This is the first gear after a small 3 V motor in a toy gearbox. Distances are from the motor's front face, along its shaft.

- Shaft 2 mm in diameter, 10 long, with a straight knurl on the last 3.8.
- Drives a crown gear at 2.9 to 1. The crown has 29 teeth at radius 7.1 to 8.2, and its axis crosses the shaft's line at 16.35.
- A spur pinion of radius 3.6 turns on that same crown axis.
- Another gear's flat underside passes 3.5 above the shaft's axis.
- 4,800 rpm, 1.2 N mm at stall, greased.
- Must not slip or creep along the shaft.
- 200,000 a year.

Ten teeth at module 0.5 give the 2.9 to 1 with the 29-tooth crown. So small a gear would be cut thin at the root, so the profile is shifted outward by 0.25 of the module. The tips then reach 3.125 mm, still clear of the gear that passes at 3.5.

It is moulded in acetal, which is quiet at this speed. The load is small: 1.2 / 2.5 = 0.5 N at the teeth.

The bore is 1.91 mm for a press fit, and the plastic bites into the knurl. About 1 mm of wall remains between the bore and the tooth roots. The bore is blind and 3.8 mm deep, so the shaft's end stops on its floor. That sets the pinion's place without a gauge, and it cannot creep towards the motor. A 0.3 mm lead-in starts it straight.

At 4.6 mm long it spans 6.2 to 10.8 mm from the motor. That covers the crown's teeth at 8.15 to 9.25 and stops nearly 2 mm short of the spur pinion.

CAD program (CadQuery, mm):

```python
"""Motor pinion. z = 0 is its open end, 6.2 from the motor's front face; z runs away from the motor."""

import math
import cadquery as cq

LEAD_IN = 0.3
MODULE, PRESSURE_ANGLE = 0.5, 20
SHIFT, BACKLASH = 0.25, 0.1  # the pinions are shifted out and the wheels in; the backlash comes off the wheels
MOTOR_TEETH = 10
MOTOR_PINION_L, MOTOR_PINION_BORE, MOTOR_PINION_GRIP = 4.6, 1.91, 3.8  # the shaft stops on the floor of its bore


def lead_in(d, depth=LEAD_IN):
    """The chamfer at the mouth of a hole that runs up from z = 0."""
    return cq.Workplane("XY").circle(d / 2 + depth).extrude(depth, taper=45)


def tooth_half_angle(teeth, shift, radius):
    """Half the angle that an involute tooth fills at that radius."""
    pressure, thinned = math.radians(PRESSURE_ANGLE), BACKLASH if shift < 0 else 0
    local = math.acos(min(MODULE * teeth / 2 * math.cos(pressure) / radius, 1))
    at_pitch = (math.pi / 2 + 2 * shift * math.tan(pressure) - thinned / MODULE) / teeth
    return at_pitch + (math.tan(pressure) - pressure) - (math.tan(local) - local)


def tip_radius(teeth, shift):
    return MODULE * (teeth / 2 + shift + 1)


def gear_outline(teeth, shift):
    """Involute teeth, the first on the x axis."""
    tip = tip_radius(teeth, shift)
    root = tip - 2.25 * MODULE
    start = max(MODULE * teeth / 2 * math.cos(math.radians(PRESSURE_ANGLE)), root)
    flank = [start + (tip - start) * f for f in (0, 0.4, 1)]

    def point(k, radius, side):
        angle = 2 * math.pi * k / teeth + side * tooth_half_angle(teeth, shift, radius)
        return radius * math.cos(angle), radius * math.sin(angle)

    outline = cq.Workplane("XY").moveTo(*point(-1, root, 1))
    for k in range(teeth):
        rise, fall = ([point(k, r, side) for r in flank] for side in (-1, 1))
        outline = outline.lineTo(*point(k, root, -1))
        if start > root:
            outline = outline.lineTo(*rise[0])
        outline = outline.threePointArc(rise[1], rise[2]).lineTo(*fall[2]).threePointArc(fall[1], fall[0])
        if start > root:
            outline = outline.lineTo(*point(k, root, 1))
    return outline.close()


pinion = (
    gear_outline(MOTOR_TEETH, SHIFT)
    .extrude(MOTOR_PINION_L)
    .cut(cq.Workplane("XY").circle(MOTOR_PINION_BORE / 2).extrude(MOTOR_PINION_GRIP))
    .cut(lead_in(MOTOR_PINION_BORE))
)

result = pinion
```
